Design the piece that seats a vibrating feeder bowl on its drive. It joins the bowl's hub to its wall, so that the thin floor above carries only the parts being fed.

Datum: the bowl's axis, and the drive's flat seating rim at height 0.
- Seating rim: 176 to 202 mm diameter.
- Hub: stainless 304, 50 mm diameter. A central M10 screw draws it 0.2 mm down, and that must press the bowl onto the rim.
- Wall: stainless 304, 225 mm inside diameter, 1.5 mm thick, foot at height 0.
- Conical floor: its underside is 6.5 mm up at the wall and rises inward.
- Motion: 0.2° each way at 100 Hz. The loaded bowl, about 3.5 kg, then needs some 40 N m, reversing, and about 130 N of lift.
- Added mass lowers the drive's frequency, so keep it light.
- Quantity: 120 a year.

This piece is a spring as well as a seat: 0.2 mm of draw must become a firm preload without yielding. A flat disc of 4 mm stainless 304, laser-cut, welds to hub and wall of the same steel. It leaves 2.5 mm under the floor at the wall.

The outside is 224.8 mm and the bore 50.2 mm, a 0.1 mm root gap at each weld. Six windows between radii 38 and 92 mm leave six spokes 18 mm wide and save about 0.5 kg. The outer ring still covers the seat from radius 92 to 101 mm.

Taken as beams built in at both ends, the spokes give 6 × 12 × 193,000 × 96 / 54³ = 8.5 kN/mm. So 0.2 mm presses with about 1.7 kN, far above the 130 N of lift, at about 160 MPa in the spokes.

Even if the whole 40 N m came through the hub, each spoke would take some 100 N edgewise, only 13 MPa. Window corners are rounded to 8 mm against fatigue. The disc is clamped to a flat jig for welding, because a warped seat would rock. The jig alone isn't enough: the disc moves again when it is released, and 0.1 mm between seat and hub foot either halves the preload or takes the spokes to about 240 MPa, past the 205 MPa at which 304 may yield. So after welding, the seat and the hub's foot are turned in one setting, to leave 0.2 mm of draw within 0.03 mm.

The part in build123d (millimetres):

```python
"""Nut bowl bottom."""

from build123d import *

HOME = Location()
CUT = Mode.SUBTRACT


def mid(span):
    return sum(span) / 2


BOWL_T = 1.5
HUB_D = 50
SEAM = 0.1
BOTTOM_T, BOTTOM_WINDOWS, BOTTOM_SPOKES = 4, (38, 92), (6, 18)  # a bowl's bottom plate: radii of its windows; count and width of the spokes between them
BOWL_R = {"left": 114, "right": 106}


def boss(d, span, seats=(HOME,), mode=Mode.ADD):
    """A round of diameter d along the z of each seat."""
    with Locations(*(seat * Pos(0, 0, mid(span)) for seat in seats)):
        Cylinder(d / 2, abs(span[1] - span[0]), mode=mode)


def bore(d, span, seats=(HOME,)):
    boss(d, span, seats, CUT)


def pad(sketch, axis, span, mode=Mode.ADD, at=HOME):
    """Extrudes a sketch over a span of the axis. Its u, v are y, z along "x"; x, z along "y"; x, y along "z"."""
    plane = {"x": Plane.YZ.offset(min(span)), "y": Plane.XZ.offset(-max(span)), "z": Plane.XY.offset(min(span))}[axis]
    place = at * plane.location
    extrude(place * sketch, amount=abs(span[1] - span[0]), dir=Plane(place).z_dir, mode=mode)


side = "left"

(count, width), zs = BOTTOM_SPOKES, (0, BOTTOM_T)
with BuildSketch() as windows:
    Circle(BOTTOM_WINDOWS[1])
    Circle(BOTTOM_WINDOWS[0], mode=CUT)
    with PolarLocations(mid(BOTTOM_WINDOWS), count):
        Rectangle(BOTTOM_WINDOWS[1], width, mode=CUT)
    fillet(windows.vertices(), 8)
with BuildPart() as part:
    boss(2 * (BOWL_R[side] - BOWL_T - SEAM), zs)
    bore(HUB_D + 2 * SEAM, zs)
    pad(windows.sketch, "z", zs, CUT)

result = part.part
```
